- It closes the open side of the small bay under a lift cylinder, low on a warehouse truck's flank, where pallets and boots hit it.
- Heights are from the base plate's top. Two upright ribs, 12 thick and 84 apart between centres, end 4 inside the truck's side face. The cover should finish flush with that face. The side plate begins 4 beyond one rib's outer face.
- Each rib has M5 threads at 22 and 90.
- The cylinder's foot plate roofs the bay at 145. A screw hangs 11 below it, and inspectors want to see it with the cover on.
- It must come off with a hex key.
- Floor dust, wet mopping. 400 a year, two per truck.

The ribs stop 4 mm inside the side face, so a flat 4 mm plate finishes flush. At that thickness mild steel also takes a pallet's corner without a fold to stiffen it.

The plate is 100 wide and laps 2 past the outer faces of both ribs. It starts 2 above the base plate, so paint there doesn't lift it, and ends at 111. That leaves 34 open under the foot plate, and the screw's head stays in sight. A weld bead round a rib's outer end would still lift the plate, as a usual fillet stands about 4 up that face. The ribs must be welded to the base plate along their sides only, and the beads must stop short of that end.

Four 5.5 holes take M5 button heads, which stand less than 3 proud and don't catch a passing load. A slot 40 wide, open at the bottom, runs 80 up the middle.

It is laser cut, tumbled so that its edges don't cut a hand, and powder coated. The outline is symmetrical, so one piece fits both sides of the truck.

CAD program (CadQuery, mm):

```python
"""Foot cover. z is measured from the floor, so the base plate's top lies at z = 90. y runs along the truck, and x = 0 is the middle of the plate's thickness."""

import cadquery as cq

CLEAR = {3: 3.4, 4: 4.5, 5: 5.5, 6: 6.6, 8: 9, 10: 11, 12: 13.5, 16: 17.5}  # ISO 273 medium


def grid(us, vs):
    return [(u, v) for u in us for v in vs]


BASE_Z = 70
BASE_T = 20
BASE_TOP = BASE_Z + BASE_T
FOOT_RIBS = (-294, -210)
FOOT_SCREWS = (112, 180)

middle = sum(FOOT_RIBS) / 2

cover = (
    cq.Workplane("YZ")
    .center(middle, (BASE_TOP + 2 + 201) / 2)
    .rect(100, 201 - (BASE_TOP + 2))
    .extrude(2, both=True)
    .edges("|X")
    .fillet(3)
)

slot = (
    cq.Workplane("YZ")
    .center(middle, (BASE_TOP + 152) / 2)
    .slot2D(152 - BASE_TOP + 40, 40, 90)
    .extrude(2, both=True)
)

holes = (
    cq.Workplane("YZ")
    .pushPoints(grid(FOOT_RIBS, FOOT_SCREWS))
    .circle(CLEAR[5] / 2)
    .extrude(2, both=True)
)

result = cover.cut(slot).cut(holes)
```
